Below a robot's shoulder, this link carries the drive that twists the arm. Sizes run from the shoulder's centre, on the arm's upright axis.

The shoulder drive's face looks forward, 42 mm ahead, with a 12 mm centring boss, a 5 mm dowel 21 mm below it and six M4 threads on a 32 mm circle. The twisting drive stands on the link 118 mm below, with a 62 mm pilot and six M3 screws on a 73 mm circle; its drum, 80 mm across, rises 68.5 mm above that seat. A plastic shell screws on from below, 35 mm outward and 33 mm to front and rear. The elbow's 5 mm cable is clipped to the inner rear edge, and a small zero-setting lug sits on the front, 24.5 mm round the shoulder drive's axis. Moments reach 43 N m. The same piece must fit both arms, sixty a year.

A front plate and a shelf, milled as one from 7075, connect the two faces by the shortest way. The plate is 8 mm thick and passes the drum with 2 mm to spare. It is 56 mm wide and flares out at the bottom into the shelf.

The shelf is a 6 mm ring round the pilot, with four ears tapped M3. Only the two outer ears hold a shell, but with all four the link is symmetric and fits either arm. The threads for the lug and the cable clip are doubled for the same reason. The clip's threads are drilled square to the shelf's straight sides, 27 mm behind the arm's axis; with a lean of even 5.5° the clip would not sit flat.

At 43 N m the shelf's root, 68 mm wide, sees 43,000 × 6 / (68 × 6²) = 105 MPa. A sharp inside corner can treble that to 315 MPa, about twice the 160 MPa that 7075 bears in the long run. So a 1.5 mm radius is milled there. It stays 0.5 mm clear of the drum and brings the peak down to about 1.4 × 105 = 147 MPa. That leaves little in hand, so this is still the place to watch in a fatigue test.

The M4 heads are countersunk flush with the front. A shallow recess, 38 × 29 mm and 1.5 mm deep, is also milled there.

CAD program (CadQuery, mm):

```python
"""Upper arm link. Symmetric about x = 0, so one piece serves both sides."""

import math
import cadquery as cq

LEAD = 0.5
PITCH = {3: 0.5}
CLEARANCE = {3: 3.4, 4: 4.5}
COUNTERSINK = 2.24  # x the thread, ISO 10642

ARM_MOUNT_CIRCLE, ARM_OUTPUT_CIRCLE = 73, 32
ARM_PILOT, ARM_FACE, ARM_RING, ARM_RING_R = 62, 8, 6, 43  # arm modules: pilot, output face, and the ring that a bracket gives them
ARM_CENTRE = 12
ARM_DOWEL = 5
ARM_DOWEL_R = 21
ROLL_SEAT_Y, ARM_PLATE, ARM_PLATE_R, ARM_YAW_Z = -34, 8, 28, -118
ARM_SHELL_SCREWS = [(35, -33), (35, 33)]
ARM_CLIP = 27  # behind the arm's axis, on the inner side of the link's shelf
LINK_ROOT = 1.5  # radius in the corner between the link's plate and its shelf; the drum is 2 mm from the plate
LINK_RECESS = (19, -31, -60, 1.5)  # in the link's front: half width, top, bottom, depth
ZERO_LUG_R = 24.5
ZERO_LUG_ANGLES = (0, 55)


def polar(r, angle):
    return r * math.cos(math.radians(angle)), r * math.sin(math.radians(angle))


def belt(plane, wheels):
    """The outline of a belt that runs anticlockwise round wheels (u, v, r); it passes inside one with a negative r, and 0 is a corner."""
    runs = []
    for (u0, v0, r0), (u1, v1, r1) in zip(wheels, wheels[1:] + wheels[:1]):
        out = math.atan2(v1 - v0, u1 - u0) - math.acos((r0 - r1) / math.hypot(u1 - u0, v1 - v0))
        nu, nv = math.cos(out), math.sin(out)
        runs.append(((u0 + r0 * nu, v0 + r0 * nv), (u1 + r1 * nu, v1 + r1 * nv)))
    outline = plane.moveTo(*runs[0][0])
    for (_, end), (onward, _) in zip(runs, runs[1:] + runs[:1]):
        outline = outline.lineTo(*end)
        if math.dist(end, onward) > 1e-6:
            outline = outline.tangentArcPoint(onward, relative=False)
    return outline.close()


face, low = ROLL_SEAT_Y - ARM_FACE, ARM_YAW_Z - ARM_RING
front = face - ARM_PLATE
ears = [(s * x, y) for s in (-1, 1) for x, y in ARM_SHELL_SCREWS]

x, y = ARM_SHELL_SCREWS[1]
shelf = [(x, -y, 5), (x, y, 5), (0, 0, ARM_RING_R), (-x, y, 5), (-x, -y, 5), (-ARM_PLATE_R, front, 0), (ARM_PLATE_R, front, 0)]
flare = [(ARM_PLATE_R + 10.5, ARM_YAW_Z + 10.5, -10.5), (x + 5, ARM_YAW_Z, 0), (x + 5, low, 0)]

# the plate starts thicker at the back, and the cut that thins it leaves the root's radius
plate = belt(
    cq.Workplane("XZ", origin=(0, face + 2 * LINK_ROOT, 0)),
    [(0, 0, ARM_PLATE_R), *[(-u, v, r) for u, v, r in flare], *reversed(flare)],
).extrude(ARM_PLATE + 2 * LINK_ROOT)
thinning = (
    cq.Workplane("XY")
    .box(2 * ARM_RING_R, -face, ARM_RING_R - ARM_YAW_Z, centered=(True, False, False))
    .translate((0, face, ARM_YAW_Z))
    .edges("|X")
    .fillet(LINK_ROOT)
)
part = (
    plate.intersect(belt(cq.Workplane("XY", origin=(0, 0, low)), shelf).extrude(400, both=True))
    .cut(thinning)
    .union(belt(cq.Workplane("XY", origin=(0, 0, low)), shelf).extrude(ARM_RING))
)

plate_front = cq.Workplane("XZ", origin=(0, front, 0))
plate_back = cq.Workplane("ZX", origin=(0, face, 0))
shelf_top = cq.Workplane("XY", origin=(0, 0, ARM_YAW_Z))
shelf_bottom = cq.Workplane("YX", origin=(0, 0, low))

# the shoulder roll module's output: screws, centring spigot and dowel
part = (
    part.copyWorkplane(plate_front)
    .polarArray(ARM_OUTPUT_CIRCLE / 2, 0, 360, 6)
    .cskHole(CLEARANCE[4], COUNTERSINK * 4, 90, ARM_PLATE)
    .copyWorkplane(plate_back)
    .pushPoints([(0, 0)])
    .cskHole(ARM_CENTRE, ARM_CENTRE + 2 * LEAD, 90, ARM_PLATE)
    .copyWorkplane(plate_back)
    .pushPoints([(-ARM_DOWEL_R, 0)])
    .cskHole(ARM_DOWEL, ARM_DOWEL + 2 * LEAD, 90, ARM_PLATE)
)

# the arm yaw module's pilot bore and screws, and the shell's screws in the ears
part = (
    part.copyWorkplane(shelf_top)
    .pushPoints([(0, 0)])
    .cskHole(ARM_PILOT, ARM_PILOT + 2 * LEAD, 90, ARM_RING)
    .copyWorkplane(shelf_bottom)
    .polarArray(ARM_MOUNT_CIRCLE / 2, 0, 360, 6)
    .cskHole(CLEARANCE[3], COUNTERSINK * 3, 90, ARM_RING)
    .copyWorkplane(shelf_top)
    .pushPoints(ears)
    .hole(3, ARM_RING)
)

half, top, bottom, depth = LINK_RECESS
recess = (
    cq.Workplane("XZ", origin=(0, front, (top + bottom) / 2))
    .rect(2 * half, top - bottom)
    .extrude(-depth)
    .edges("|Y")
    .fillet(6.5)
)
part = part.cut(recess)

# the zero lug's screws, for either side
lug_screws = [polar(ZERO_LUG_R, angle) for angle in ZERO_LUG_ANGLES]
part = (
    part.copyWorkplane(plate_front)
    .pushPoints([(s * u, v) for s in (-1, 1) for u, v in lug_screws])
    .hole(3, ARM_PLATE)
)

# square on the shelf's inner side, which runs straight from ear to ear
for side, plane in ((-1, "ZY"), (1, "YZ")):
    part = (
        part.copyWorkplane(cq.Workplane(plane, origin=(side * (x + 5), ARM_CLIP, ARM_YAW_Z - ARM_RING / 2)))
        .pushPoints([(0, 0)])
        .cboreHole(3 - PITCH[3], 3, 6, 6 + 3 * PITCH[3])
    )

result = part
```
